The keypad on the outside of a wall safe's door sends its flat tail, 17 mm wide, through a slot 20 mm wide and 8 high in the 9.5 mm steel. If a thief tears the keypad off, he can push a wire or a drill through that slot, so this piece must close it from the inner face and still let the tail out; seen from the slot's centre, the lock lies up and to one side, the control board begins 12 mm above, and the room below is empty. The yearly need is 2,000.

What the thief sees through the slot should be solid steel, and the tail's way out should point where nothing can be reached. The piece is a block of 9.53 mm S235, 38 × 54 mm, laser cut and welded to the door.

One channel is milled in its face, 22 mm wide and 2 deep. It begins 6 mm above the slot's centre, so it takes in the whole slot, and leaves at the lower edge, 40 mm below the centre. A wire must turn at once into a flat tunnel 36 mm long, which leads away from lock and board. A drill meets 7.5 mm of steel.

The tail has 2.5 mm on each side. The tunnel's closed end has 7 mm corners, which a 14 mm cutter leaves. Rims of 8 mm beside and above the channel give the welds a seat.

The model, in CadQuery:

```python
"""Ribbon baffle. Shuts the door's slot from behind; the keypad's tail leaves by a flat tunnel that points away from lock and board."""

import cadquery as cq

PLATE = 9.53
BAFFLE, BAFFLE_UP, TUNNEL, TUNNEL_UP, TUNNEL_R = (38, 54), 14, (22, 2), 6, 7

baffle = (
    cq.Workplane("XY", origin=(0, BAFFLE_UP - BAFFLE[1] / 2, 0))
    .box(*BAFFLE, PLATE, centered=(True, True, False))
    .edges("|Z")
    .fillet(2)
)
tunnel = (
    cq.Workplane("XY", origin=(0, TUNNEL_UP - BAFFLE[1], 0))
    .box(TUNNEL[0], 2 * BAFFLE[1], TUNNEL[1], centered=(True, True, False))
    .edges("|Z")
    .fillet(TUNNEL_R)
)

result = baffle.cut(tunnel)
```
